This housing of a cable gland clamps the armour below and carries a water seal above. Heights are from its lower end, on the thickest armour.

- Below: male thread M27 x 1 from 3.2 to 9.8, with a 25.6 nose to 11.7. An O-ring of 1.5 mm cord sits on a 24.8 groove at 1.3, between 27 mm collars. All rise up to 2.6 mm as the housing descends.
- Clamping ring: 23.8 mm, top at 22.8, pushed with 2.9 kN. Its foot is 25.7 mm from 14.6 to 15.5, narrowing to 23.8 at 17.5. Inverted, it must not enter.
- Above: a rubber seal stands at 33.7 on a 38° cone, 26 mm at the rim. A cap nut, M28 x 1, has its edge at 25.2 and descends 4.5 mm. Its plain 27 mm bore starts at 33.7.
- Passes a 20.8 mm sheath; 12 Nm by spanner.
- 50,000 a year.

Two threads, a sealing bore and a seal seat must share one axis, so this is brass hexagon bar turned from both ends, then nickel plated. A 30 mm hexagon takes the spanner.

The skirt is bored 27.2 mm for 6.2 mm, with a lead-in chamfer for the O-ring. The gap of 1.2 mm squeezes the cord 20%, and the ring stays in this bore through the whole travel.

Past the thread, the bore funnels from 26 to 24 mm. It clears the ring's wide foot and guides its tail, yet refuses an inverted ring. The shoulder at 22.8 narrows to a 21 mm hole.

The neck outside is 26.2 mm, leaving a 1.1 mm wall. That is 87 mm² and 33 MPa under the clamping force.

Above the M28 thread, a plain 26.6 mm nose lifts the seal into the nut's smooth bore, away from the thread. The 38° seat ends in a rounded edge, so that it does not cut the rubber.

CAD program (OpenSCAD, mm):

```openscad
// Middle body.

$fn = 180;

FLATS = 30;  // ISO 272 hexagon, corners turned off
CORNERS_D = 33;
SKIRT_D = 29.8;
NECK_D = 26.2;
BEVEL_UNDER = (CORNERS_D - SKIRT_D) / 2 * tan(30);
BEVEL_OVER = (CORNERS_D - SKIRT_D) / 2 * tan(20);
BLEND = 0.8;  // radius at the foot of a neck
EDGE = 0.3;  // edge break
CLAMP_D = 27;  // ISO 261 M27 x 1 under the middle body
CAP_D = 28;  // M28 x 1 under the cap nut
PITCH = 1;
CLAMP_CORE_D = CLAMP_D - PITCH;
THREAD_CHAMFER = 0.7;  // at a thread's start
RELIEF = 0.2;  // play of a plain bore over a thread
SLOPE = tan(30);  // of the lead-in chamfer, 30 degrees from the axis
LEAD_IN = 0.6;  // length of the chamfers that rubber passes
OUTER_BORE = 21;
CLAMP_TRAVEL = 2.6;  // the housing's descent, from wire armour of 1.25 to none
TEETH_Z = 38.4;
TOOTH_STOCK = 0.6;
SPIGOT_L = 5.5;
FLANGE_T = 1.5;
FLANK_Z = SPIGOT_L + FLANGE_T;
RING_H = 8.2;
MIDDLE_HEX_Z = 10.5;
MIDDLE_HEX_TOP = 17.2;
NECK_TOP = 24;
SKIRT_EDGE = 0.2;
COUNTERBORE_D = CLAMP_D + RELIEF;  // slides on the deluge O-ring
COUNTERBORE_L = 6.2;
CLAMP_NUT_TOP = 13.5;  // end of the full thread
FUNNEL_Z = 15.6;  // clear the ring's mouth and guide its tail
FUNNEL_TOP = 17.7;
RING_BORE = 24;
CAP_THREAD_TOP = 28.7;
NOSE_D = CAP_D - 2 * THREAD_CHAMFER;  // the nose lifts the outer seal clear of the cap nut's thread
MIDDLE_H = 33.7;
SEAT_D = 26;  // rim, slope and rounded inner edge of the seal's seat
SEAT_ANGLE = 38;
SEAT_R = 0.4;
SEAT = tan(SEAT_ANGLE);
SEAT_H = (SEAT_D - OUTER_BORE) / 2 * SEAT;
MIDDLE_AT = 27.3;
CONE_AT = TEETH_Z - TOOTH_STOCK - SPIGOT_L;
RING_AT = CONE_AT + FLANK_Z;
RING_SHOULDER_Z = RING_AT + RING_H + CLAMP_TRAVEL - MIDDLE_AT;

eps = 0.01;

// Height of a sloped face between two diameters.
function rise(outer_d, inner_d, slope = SLOPE) = (outer_d - inner_d) / 2 * slope;

// Arc of radius r about a (diameter, height) place, as (diameter, height) points.
function arc(d, z, r, start, end, steps = 16) =
    [for (i = [0 : steps])
        let (a = start + (end - start) * i / steps)
        [d + 2 * r * cos(a), z + r * sin(a)]];

// Half section through the axis, from (diameter, height) corners.
module section(points) {
    polygon([for (p = points) [p[0] / 2, p[1]]]);
}

module outside() {
    intersection() {
        linear_extrude(MIDDLE_H)
            circle(r = FLATS / 2 / cos(30), $fn = 6);
        rotate_extrude()
            section([
                [0, 0], [SKIRT_D - 2 * SKIRT_EDGE, 0], [SKIRT_D, SKIRT_EDGE], [SKIRT_D, MIDDLE_HEX_Z],
                [CORNERS_D, MIDDLE_HEX_Z + BEVEL_UNDER], [CORNERS_D, MIDDLE_HEX_TOP - BEVEL_OVER],
                [SKIRT_D, MIDDLE_HEX_TOP],
                each arc(NECK_D + 2 * BLEND, MIDDLE_HEX_TOP + BLEND, BLEND, 270, 180),
                [NECK_D, NECK_TOP], [CAP_D, NECK_TOP + rise(CAP_D, NECK_D, 1)],
                [CAP_D, CAP_THREAD_TOP], [NOSE_D, CAP_THREAD_TOP + THREAD_CHAMFER],
                [NOSE_D, MIDDLE_H], [0, MIDDLE_H]
            ]);
    }
}

// Counterbore, thread, the ring's bore and shoulder, seal seat
module inside() {
    mouth_d = COUNTERBORE_D + 2 * LEAD_IN * SLOPE;
    seat_tangent = SEAT_R * tan((90 - SEAT_ANGLE) / 2);
    rotate_extrude()
        section([
            [0, -eps], [mouth_d, -eps], [mouth_d, 0],
            [COUNTERBORE_D, LEAD_IN], [COUNTERBORE_D, COUNTERBORE_L],
            [CLAMP_D, COUNTERBORE_L], [CLAMP_D, CLAMP_NUT_TOP],
            [CLAMP_CORE_D, CLAMP_NUT_TOP], [CLAMP_CORE_D, FUNNEL_Z],
            [RING_BORE, FUNNEL_TOP], [RING_BORE, RING_SHOULDER_Z],
            [OUTER_BORE + 2 * EDGE, RING_SHOULDER_Z], [OUTER_BORE, RING_SHOULDER_Z + EDGE],
            each arc(OUTER_BORE + 2 * SEAT_R, MIDDLE_H - SEAT_H - seat_tangent, SEAT_R, 180, 90 + SEAT_ANGLE),
            [SEAT_D, MIDDLE_H], [SEAT_D, MIDDLE_H + eps], [0, MIDDLE_H + eps]
        ]);
}

difference() {
    outside();
    inside();
}
```
